Tip protrusion on a rubber hardness gauge is set by screwing its 15.5 mm presser foot along an M10 x 0.75 stem, and must then hold within 0.04 mm while the foot is pressed with 12.5 N and wiped clean of talc. We need the part that locks the foot, 3,000 a year, working on the same thread between foot and case and released from outside. Measured from the stem's shoulder seat, the case reaches out to 0.5 mm, the stem is plain, at its full 10 mm, to 0.7 mm, its thread starts at 2 mm beyond an undercut, and the foot's rim stands at 6.8 mm, adjustable by 1 mm each way; the gauge's back lies 8 mm from the stem's axis, and nothing may project beyond it.

On a 0.75 mm pitch, 0.04 mm is only 0.04 / 0.75 x 360 = 19° of turn, so the foot must not creep. A lock nut jammed against its rim loads the thread one way and takes out its play. It is turned from 303 stainless bar and polished.

With the foot set fully in, 5.8 - 0.7 = 5.1 mm remains between the foot and the stem's plain shoulder, which a threaded bore cannot pass. The collar is 5 mm long, which uses that room and keeps (5.8 - 2) / 0.75 = five pitches of thread engaged.

Its diameter is the foot's 15.5 mm, so the two meet over the full rim and the collar stays 0.25 mm inside the gauge's back.

A jammed nut can still be turned by a hand that grips it, so an M3 hole runs radially through the wall at mid-length. The wall is 2.75 mm thick, enough for a 2 mm set screw over a 0.7 mm brass pad, which spares the stem's thread and leaves the screw within 0.1 mm of flush.

The model, in FreeCAD:

```python
"""Collar."""

import FreeCAD as App
import Part
from FreeCAD import Vector

EDGE = 0.2
M3 = 3
FOOT_D = 15.5
COLLAR_L = 5
STEM_D = 10

collar = Part.makeCylinder(FOOT_D / 2, COLLAR_L)
collar = collar.makeChamfer(EDGE, [e for e in collar.Edges if isinstance(e.Curve, Part.Circle)])
stem_hole = Part.makeCylinder(STEM_D / 2, COLLAR_L + 2, Vector(0, 0, -1))
screw_hole = Part.makeCylinder(M3 / 2, FOOT_D, Vector(0, 0, COLLAR_L / 2), Vector(0, 1, 0))
collar = collar.cut(stem_hole).cut(screw_hole)

result = collar
Part.show(result)
```
